Near the end of a finger's motor tube, something must carry the outer joint and also keep the tube's plug from coming out. We need 1000 a year.

The aluminium tube is 11.5 mm outside with a wall of only 0.55 mm there. It has a 3.0 mm cross hole through both walls, and the plug inside has one of 3.1 mm. From each side comes an M2 screw that reaches 4 mm in. In the fingers its 3 mm shoulder is the joint's pivot and must seat firmly, with 600 N of tension, on something other than the tube. In the thumb plain pan-head screws are used instead. The joint's moving parts begin 5.9 mm from the mid-plane.

Each side carries up to 130 N across the axis. The thin tube must not be strained by the fit. Rain and sweat reach the ends.

A rod through both holes does both jobs: it locks the plug and gives the screws a thread that the tube's wall can't. I make it 11.7 mm long, so each end stands 0.1 mm proud of the tube. The screws' shoulders then seat on the rod and don't squeeze the tube, and 0.05 mm is left to the moving parts.

The diameter is 2.97 mm, a slip fit to be bonded, because a press fit would spread a 0.55 mm wall. An M2 thread goes right through; two screws that reach 4 mm in don't meet in 11.7 mm. That leaves a ring at each end, from 2.0 to 2.81 mm across inside the chamfer, or 3.1 mm². At 600 N it bears about 195 MPa, which is as far as I would go in this steel. It is turned from 303 stainless, which cuts and taps well and needs no hardening, since nothing rubs on it.

The part in CadQuery (millimetres):

```python
"""Cross axle. Holds the tube's plug. It is a bonded slip fit, which leaves the thin tube unstrained, and lies captive between its two M2 screws."""

import cadquery as cq

BOND = 0.03
CROSS_AXLE_D, CROSS_AXLE_L = 3, 11.7

CROSS_AXLE_R = (CROSS_AXLE_D - BOND) / 2
CROSS_AXLE = [(1, -CROSS_AXLE_L / 2), (CROSS_AXLE_R - 0.08, -CROSS_AXLE_L / 2), (CROSS_AXLE_R, 0.15 - CROSS_AXLE_L / 2),
              (CROSS_AXLE_R, CROSS_AXLE_L / 2 - 0.15), (CROSS_AXLE_R - 0.08, CROSS_AXLE_L / 2), (1, CROSS_AXLE_L / 2)]

result = cq.Workplane("XZ").polyline(CROSS_AXLE).close().revolve(360, (0, 0, 0), (0, 1, 0))
```
